Each lug of a robot finger's knuckle yoke needs a plain bearing for a hardened pin, 3.005 mm thick, that swings 75 degrees at about 76 degrees a second. The lug's faces lie 4.5 and 6.65 mm from the finger's middle, and its seat is reamed to 4.5 mm right through. A lever turns 0.1 mm inside the inner face and the finger's cheek 0.1 mm outside the outer one, so nothing may stand out at either end. The pin presses with up to 330 N on one lug. Grease is put in at assembly only, and 1,200 are needed a year.

With 0.1 mm free at each end, length is the size that matters. Bought wrapped bushes can come 0.25 mm too long and would rub, so this one is turned from phosphor bronze to the lug's full 2.15 mm.

The outside is 4.52 mm, 0.02 mm over the seat, for a press fit. The bore is made 3.06 mm, closes by about 0.02 mm when pressed in, and then leaves some 0.035 mm of play on the pin. One end is tapered by 0.1 mm in radius over 0.3 mm, to start it straight in the seat.

330 N on 3 x 2.15 mm is 51 MPa. The pin's surface moves at only about 2 mm/s, which greased bronze stands.

The model, in CadQuery:

```python
"""Yoke bush. Its plain end, at z = 0, lies in the lug's outer face, 6.65 from the finger's middle; z runs inward, and the tapered end goes in first."""

import cadquery as cq

BIG_PIN = 3
BIG_BUSH = 4.5
BUSH_PLAY, BUSH_LEAD = 0.06, (0.1, 0.3)  # of a turned bush on its pin; its bore closes 0.02 in its seat
BUSH_OVER = 0.02  # of each bush over its reamed seat
LUG_IN = 4.5
LUG_OUT = 6.65


def spun(*points):
    """A half section (r, z) that is turned about z."""
    return cq.Workplane("XZ").polyline(points).close().revolve(360, (0, 0), (0, 1))


YOKE_BUSH = (BIG_PIN, BIG_BUSH, LUG_OUT - LUG_IN)


def make_bush(pin, seat, length):
    bore, outside, (lead, lead_l) = (pin + BUSH_PLAY) / 2, (seat + BUSH_OVER) / 2, BUSH_LEAD
    return spun((bore, 0), (outside, 0), (outside, length - lead_l), (outside - lead, length), (bore, length))


result = make_bush(*YOKE_BUSH)
```
